- This slide carries one customer finger on a centring air gripper and moves 4.3 mm radially. Each gripper has three: 9,000 a year.
- Datum: the guide slot's floor and the gripper's axis, jaw closed.
- Guide: T-slot in anodised aluminium, 13.6 mm wide up to 6.5 mm, then 8.06 mm wide up to the body's top at 10.6 mm. The lower edges of its lips, beside the neck, are chamfered 0.5 mm. The body ends at radius 26.
- Drive: a cam with an inclined T-track, 38° from the axis and nearer to it toward the top. The track's floor passes radius 3.7 at height 3.3. The track is 6.2 wide and 1.9 deep, behind a 3.3 mm mouth; total depth 3.8. At assembly the cam comes down over the jaw.
- Finger: 8 h9 seat, two M4 screws 11 mm apart, 3 mm cross key.
- Load: up to 350 N radially, either way, 30 mm above the seat.
- Greased once; dust and some chips.

A 350 N load 30 mm up tries to tip the jaw in its slot, so it needs a long foot and a hard surface. I mill it from C45 flat bar, harden it, grind the sliding faces and phosphate it to hold grease.

The foot is 13.4 mm wide and 6.42 mm thick, and the neck 7.98 mm wide, which leaves 0.08 mm of play over the foot and across the neck before coating. The top is 18 mm long and ends at radius 25.9, level with the body. Its height of 12.9 mm keeps the floor of the 1.6 mm deep key slot above the body's top.

A T-hook at the inner end follows the 38 degree track. It is 5.8 mm wide and 1.8 mm thick on a 2.9 mm web, so it can push and pull. It narrows toward its nose to find the track as the cam comes down. Shallow pockets in the ledges and grooves underneath store grease, since nobody will oil it.

The model, in CadQuery:

```python
"""Jaw. Slides along x, with its hook toward -x.

The origin is the middle of the jaw's underside: when closed, 16.9 from the gripper's axis and 0.04 above the slot's floor.
Names that end in _Z are heights above the gripper's base, from which the slot's floor is 27.9.
"""

import math
import cadquery as cq

M4 = (4, 0.7, 3.3)
DRILL_POINT = 140
EDGE = 0.3  # usual edge break and lead-in
JAW_W, JAW_L, FINGER_PITCH = 7.98, 18, 11  # 8 h9 once coated, with two M4 threads: the finger seat of this bore size
SLIDE_PLAY = 0.08  # the coats take 0.03; ground jaws are graded and paired with their coated slots to 0.03 to 0.05
SLOT_FOOT_H = 6.5
SLOT_Z = 27.9
ROOT_FILLET = 0.5
FOOT_W, FOOT_H = 13.4, SLOT_FOOT_H - SLIDE_PLAY
JAW_H, JAW_INNER_R = 12.9, 7.9
JAW_R, JAW_Z = JAW_INNER_R + JAW_L / 2, SLOT_Z + SLIDE_PLAY / 2  # middle of a closed jaw's underside
JAW_CORNER, FOOT_CORNER = 0.4, 0.6
KEY_W, KEY_DEPTH = 3, 1.6  # cross slot that locates the user's finger
FINGER_MOUTH_D = 4.3
FINGER_THREAD_L, FINGER_DRILL_L = 8, 9.2
GREASE_W, GREASE_DEPTH, GREASE_PITCH, GREASE_REACH = 2.5, 0.2, 5.5, 2  # two pockets in each ledge and two grooves under the foot
SPIGOT_DEPTH = 2
RING_T = 1.5
AIR_GAP = 0.4  # stays between the piston's faces and the chambers' ends
CAP_T = 3.5
CAP_Z = SPIGOT_DEPTH + RING_T
PISTON_STROKE = 5.5
PISTON_Z = CAP_Z + CAP_T + AIR_GAP
WELL_FLOOR = 4.5
GUIDE_LIP = 1
GUIDE_LAND = 4.2
GUIDE_CHAMFER = 0.5
GUIDE_Z = PISTON_Z + WELL_FLOOR + PISTON_STROKE
ROD_GROOVE_W = 2.5
ROD_GROOVE_Z = GUIDE_Z + GUIDE_LIP
POCKET_Z = ROD_GROOVE_Z + ROD_GROOVE_W + GUIDE_LAND + GUIDE_CHAMFER
PILOT_DEPTH = 1.4  # the stem centres the piston
WEDGE_ANGLE = 38  # from the piston's axis
CAM_Z = PISTON_Z + WELL_FLOOR - PILOT_DEPTH
CAM_GAP = 0.4
CAM_HEAD_H = 5.2
STEM_L = POCKET_Z + CAM_GAP - CAM_Z
CAM_H = STEM_L + CAM_HEAD_H
TRACK_R = 3.7  # where a track's floor meets the cam's top
TRACK_T = 1.9
WEDGE_PLAY = 0.1
HOOK_W, HOOK_T, WEB_W, HOOK_REACH = 5.8, TRACK_T - WEDGE_PLAY, 2.9, 4.1
HOOK_TIP_R, HOOK_H = 2.2, 7.6  # the hook ends in a nose 0.5 wide, which finds a track's 2.2 mm opening
HOOK_TIP_X = HOOK_TIP_R - JAW_R
LEAD_SLOPE = 0.2  # lead-ins of about 0.5 a side: the hooks narrow toward their noses, and the tracks flare at their lower ends
HOOK_LEAD_AT = -1.8
ON_BASE = (True, True, False)


def both_sides(half):
    """A counter-clockwise outline from its half on the +y side, given from the inside outward."""
    return [(x, -y) for x, y in half] + half[::-1]


def wedge_plane(x, z):
    """Across a track: the sketch's y stands square on the track's floor, and the normal runs down the incline."""
    lean = math.radians(WEDGE_ANGLE)
    return cq.Plane(origin=(x, 0, z), xDir=(0, 1, 0), normal=(math.sin(lean), 0, -math.cos(lean)))


JAW_WEDGE = wedge_plane(TRACK_R - JAW_R, CAM_Z + CAM_H - JAW_Z)
FOOT_OUTLINE = both_sides([(HOOK_TIP_X, JAW_W / 2), (-JAW_L / 2, FOOT_W / 2), (JAW_L / 2 - FOOT_CORNER, FOOT_W / 2),
                           (JAW_L / 2, FOOT_W / 2 - FOOT_CORNER)])


def blind_hole(d, depth, drill_d, drill_depth, mouth_d):
    """The room of a tapped or reamed hole below z = 0, with its chamfer and the drill's point."""
    point = drill_d / 2 / math.tan(math.radians(DRILL_POINT / 2))
    return (
        cq.Workplane("XZ")
        .polyline([(0, 0), (0, -drill_depth - point), (drill_d / 2, -drill_depth), (drill_d / 2, -depth),
                   (d / 2, -depth), (d / 2, (d - mouth_d) / 2), (mouth_d / 2, 0)])
        .close()
        .revolve(360, (0, 0, 0), (0, 1, 0))
    )


def along_track(wedge, height):
    """Parallel to a track's floor and so far above it: the sketch's x runs down the incline."""
    return cq.Plane(origin=wedge.origin + wedge.yDir * height, xDir=wedge.zDir, normal=wedge.yDir)


def hook_flank(width, start, end):
    """One flank of the hook or of its web, down the incline from the tapered nose."""
    return [(start, width / 2 - LEAD_SLOPE * (HOOK_LEAD_AT - start)), (HOOK_LEAD_AT, width / 2), (end, width / 2)]


# what is cut away to leave the hook and its web
round_hook = cq.Workplane(along_track(JAW_WEDGE, HOOK_REACH)).rect(2 * JAW_L, 2 * FOOT_W).extrude(-JAW_L)
for width, thickness in ((HOOK_W, HOOK_T), (WEB_W, HOOK_REACH)):
    round_hook = round_hook.cut(
        cq.Workplane(along_track(JAW_WEDGE, WEDGE_PLAY / 2))
        .polyline(both_sides(hook_flank(width, -HOOK_H, JAW_L)))
        .close()
        .extrude(thickness)
    )

# Foot and neck of the T; the foot tapers toward the hook as a lead-in
jaw = (
    cq.Workplane()
    .box(2 * JAW_L, FOOT_W, FOOT_H, centered=ON_BASE)
    .edges("|X")
    .chamfer(EDGE)
    .union(cq.Workplane().box(2 * JAW_L, JAW_W, HOOK_H, centered=ON_BASE))
    .edges(cq.selectors.BoxSelector((-1, -JAW_W / 2 - 1, FOOT_H - 0.1), (1, JAW_W / 2 + 1, FOOT_H + 0.1)))
    .fillet(ROOT_FILLET)
    .intersect(cq.Workplane().polyline(FOOT_OUTLINE).close().extrude(HOOK_H))
    .union(cq.Workplane().box(JAW_L, JAW_W, JAW_H, centered=ON_BASE).edges("|Z").fillet(JAW_CORNER))
)

# Cross slot between two chamfered pads
jaw = (
    jaw.cut(cq.Workplane(origin=(0, 0, JAW_H - KEY_DEPTH)).box(KEY_W, FOOT_W, KEY_DEPTH, centered=ON_BASE))
    .faces(">Z")
    .edges()
    .chamfer(EDGE)
)

# Inclined T-hook; its roots are square, as the T-slot cutter leaves them
jaw = jaw.cut(round_hook)

# Grease grooves under the foot, and grease pockets in its ledges
jaw = jaw.cut(
    cq.Workplane().rarray(GREASE_PITCH, 1, 2, 1).rect(GREASE_W, FOOT_W + 1).extrude(GREASE_DEPTH)
).cut(
    cq.Workplane(origin=(0, 0, FOOT_H))
    .rarray(GREASE_PITCH, FOOT_W, 2, 2)
    .slot2D(2 * GREASE_REACH, GREASE_W, 90)
    .extrude(-GREASE_DEPTH)
)

# Threads for the user's finger: ISO M4
finger_hole = blind_hole(M4[0], FINGER_THREAD_L, M4[2], FINGER_DRILL_L, FINGER_MOUTH_D)
for side in (-1, 1):
    jaw = jaw.cut(finger_hole.translate((side * FINGER_PITCH / 2, 0, JAW_H)))

result = jaw
```
